Please design the bar that carries two swinging blades under a robotic mower's cutter motor. It turns at 2,600 rpm, with 0.33 N m running and 1.2 N m at most.

From the shaft axis: a hub flange 50 mm across bears on its top, with two M5 bolts 19 mm either side of centre. The shaft's M8 end passes through the middle and takes a washer and nut below. Each blade hangs on an M4 screw 160 mm out, the two opposite each other and in line with the M5 bolts. Each blade weighs 4 g and pulls 54 N outward, 3.6 mm below the bar's underside.

The brake can stop about 0.0018 kg m² in the time allowed, and everything else on the shaft already takes 0.0011. Somebody holds this bar by hand to change blades. Wet grass all season; one a year.

Inertia decides the material. A bar 338 mm long in 2.66 mm aluminium 5052 has about 0.0005 kg m², which brings the rotor to 0.0016. The same bar in steel would have 0.00145 and take it to 0.0025, too much for the brake.

Strength is no problem: the blades' pull and the bar's own stretch it with a few MPa, and a blade hanging below bends it with 54 N × 4.9 mm, about 16 MPa at the screw hole. So I can taper it, from 30 mm wide under the hub to 18 mm at the tips, where mass costs the most inertia. The tips have 7 mm corners.

It's a flat part, cut by laser with all its holes: 8.3 mm for the shaft, two of 5.5 for the hub bolts and two of 4.2 for the blade screws. The close 4.2 holes keep both blades at nearly the same radius, for balance. The whole outline is then chamfered 0.3 mm on both faces on the mill, because a hand grips it. 5052 stands wet grass without a coating.

The model, in CadQuery:

```python
"""Blade carrier."""

import cadquery as cq

SIDES = (-1, 1)
CLEAR = {3: 3.4, 4: 4.5, 5: 5.5, 6: 6.6, 8: 9, 12: 13}  # clearance holes
SPINDLE_D = 8
CARRIER_T = 2.66
CARRIER_W = 30
CARRIER_END = 18
CARRIER_EDGE = 0.3
PIVOT_R = 160
PIVOT_BORE = 4.2
BLADE_SCREWS = [(s * 19, 0) for s in SIDES]
ARBOR_FLANGE = 50

tip = PIVOT_R + CARRIER_END / 2
half = [(-ARBOR_FLANGE / 2, -CARRIER_W / 2), (ARBOR_FLANGE / 2, -CARRIER_W / 2), (tip, -CARRIER_END / 2), (tip, CARRIER_END / 2)]

carrier = (  # it turns clockwise from above, which tightens its nut
    cq.Workplane("XY")
    .polyline([*half, *((-x, -y) for x, y in half)])
    .close()
    .extrude(CARRIER_T)
    .edges("|Z and (<X or >X)")
    .fillet(7)
    .faces("|Z")
    .edges()
    .chamfer(CARRIER_EDGE)  # it is held by hand to change the blades
    .faces(">Z")
    .workplane(origin=(0, 0, 0))
    .pushPoints([(0, 0)])
    .hole(SPINDLE_D + 0.3)
    .pushPoints(BLADE_SCREWS)
    .hole(CLEAR[5])
    .pushPoints([(s * PIVOT_R, 0) for s in SIDES])
    .hole(PIVOT_BORE)
)

result = carrier
```
